An air piston drives this plunger into a 6 mm oil bore to pump at up to 79 MPa, about four times a second. Measure downwards from the flat face in the piston that pushes it, with the piston home. A guide bush begins at 50 mm, a 6 mm rod seal lies between 56.5 and 60.5 mm, and the oil bore keeps its full diameter to 102 mm. The piston travels 30 mm. Its socket is 12 mm wide, and a collar with a 7.5 mm hole closes it, leaving 3.2 mm of height behind it. Piston and bore are not perfectly in line. Wet exhaust air surrounds the upper part. 8,000 are made a year.

The seal must never lose the plunger, and the tip must never strike the end of the bore. That puts the length between 60.5 and 72 mm. I choose 70 mm: 9.5 mm past the seal at home, and 2 mm short of the bore's end at full travel.

A 10.5 x 3 mm head sits loose in the 12 mm socket. It can shift sideways, so only the bush and the oil bore guide the shank. Heading it from wire wastes little steel.

The material is 100Cr6, hardened to about 60 HRC, ground to 5.96 mm and thinly chromed against the wet air. The force is 79 x 28.3 = 2.2 kN, or 80 MPa in the shank. Over the free 50 mm, even a strut held at one end only would bear about 12.8 kN before buckling. The tip narrows to 5 mm to pass the seal's lips at assembly.

The part in CadQuery (millimetres):

```python
"""Air plunger, standing on its tip at z = 0; the head's top, at z = 70, bears on the piston's flat face, from which the brief measures downwards."""

import cadquery as cq

AIR_PLUNGER_D = 6
AIR_PLUNGER_L = 70
AIR_PLUNGER_SHANK = 67
AIR_PLUNGER_FIT = AIR_PLUNGER_D - 0.04
AIR_PLUNGER_HEAD = 10.5
AIR_PLUNGER = [(5, 0), (AIR_PLUNGER_FIT, 1.5), (AIR_PLUNGER_FIT, AIR_PLUNGER_SHANK - 0.5), (AIR_PLUNGER_FIT + 1, AIR_PLUNGER_SHANK),
               (AIR_PLUNGER_HEAD, AIR_PLUNGER_SHANK), (AIR_PLUNGER_HEAD, AIR_PLUNGER_L - 0.5), (AIR_PLUNGER_HEAD - 1, AIR_PLUNGER_L)]

result = (
    cq.Workplane("XZ")
    .polyline([(0, 0), *[(d / 2, z) for d, z in AIR_PLUNGER], (0, AIR_PLUNGER_L)])
    .close()
    .revolve(360, (0, 0), (0, 1))
)
```
